We need a motor pinion for a toy-size drone drive, 400,000 a year.

It sits on a plain 1.0 mm steel motor shaft that ends 5.0 mm in front of the motor's face. A boss on that face takes up the first 0.5 mm. The pinion turns an acetal wheel at 5.5 to 1. The wheel has 55 teeth of module 0.3, 20 degrees, profile shift -0.4, thinned by 0.1 mm for backlash, with a tip diameter of 16.86 mm. The axes are 9.75 mm apart. With its end play, the wheel's teeth can lie anywhere from 2.1 to 4.7 mm in front of the motor's face.

Motor and pinion are later fitted as one: the pinion passes through a 5.4 mm hole, and the 8 mm motor stops against its edge. The motor gives up to 1.5 mN m and runs at up to 33,400 rpm, dry. Nothing but the pinion's own fit may be needed to hold it.

A ratio of 5.5 against 55 teeth means 10 teeth. So few would be undercut at the root, so the profile is shifted by +0.4, which matches the wheel's -0.4 and keeps the 9.75 mm centres. Shifted teeth grow pointed. Cutting the addendum to 0.9 module leaves a land of about 0.14 mm at the tip, and a tip diameter of 3.78 mm that passes the hole easily.

The pinion is moulded in PA6, which wears well against acetal and needs no grease at this load.

The bore is 0.95 mm, a 0.05 mm press on the shaft. At 0.5 mm radius the grip must carry 1.5 / 0.5 = 3 N, so I make it long: 3.4 mm, ending flush with the shaft. That length also covers the wheel's teeth at both ends of its play. About 0.74 mm of nylon remains between bore and tooth root.

CAD program (CadQuery, mm):

```python
"""Pinion. The motor's face lies at z = 4, and its shaft points toward +z."""

import math
import cadquery as cq

MODULE = 0.3
PINION_TEETH = 10
SHIFT = 0.4
MOTOR_SHAFT = 1
PINION_H, PINION_WIDTH = 5.6, 3.4  # flush with the end of the motor's shaft
PINION_GRIP = 0.05


def gear_outline(teeth, shift, thinning, addendum, phase):
    """Involute teeth, 20 degrees; the first tooth's middle lies at phase."""
    pitch, angle = MODULE * teeth / 2, math.radians(20)
    base, tip, root = pitch * math.cos(angle), pitch + MODULE * (addendum + shift), pitch - MODULE * (1.35 - shift)
    start = max(base, root)
    middle = (start + tip) / 2

    def involute(a):
        return math.tan(a) - a

    def half(r):
        thickness = MODULE * (math.pi / 2 + 2 * shift * math.tan(angle)) - thinning
        return thickness / (2 * pitch) + involute(angle) - involute(math.acos(min(base / r, 1)))

    def point(r, way, k):
        a = math.radians(phase + 360 * k / teeth) + way * half(r)
        return r * math.cos(a), r * math.sin(a)

    outline = cq.Workplane("XY").moveTo(*point(root, -1, 0))
    for k in range(teeth):
        if root < start:
            outline = outline.lineTo(*point(start, -1, k))
        outline = (
            outline.threePointArc(point(middle, -1, k), point(tip, -1, k))
            .lineTo(*point(tip, 1, k))
            .threePointArc(point(middle, 1, k), point(start, 1, k))
        )
        if root < start:
            outline = outline.lineTo(*point(root, 1, k))
        if k < teeth - 1:
            outline = outline.lineTo(*point(root, -1, k + 1))
    return outline.close()


def make_pinion():
    return (
        gear_outline(PINION_TEETH, SHIFT, 0, 0.9, 0)
        .extrude(PINION_WIDTH)
        .faces(">Z")
        .workplane(origin=(0, 0, 0))
        .hole(MOTOR_SHAFT - PINION_GRIP)
        .translate((0, 0, PINION_H))
    )


result = make_pinion()
```
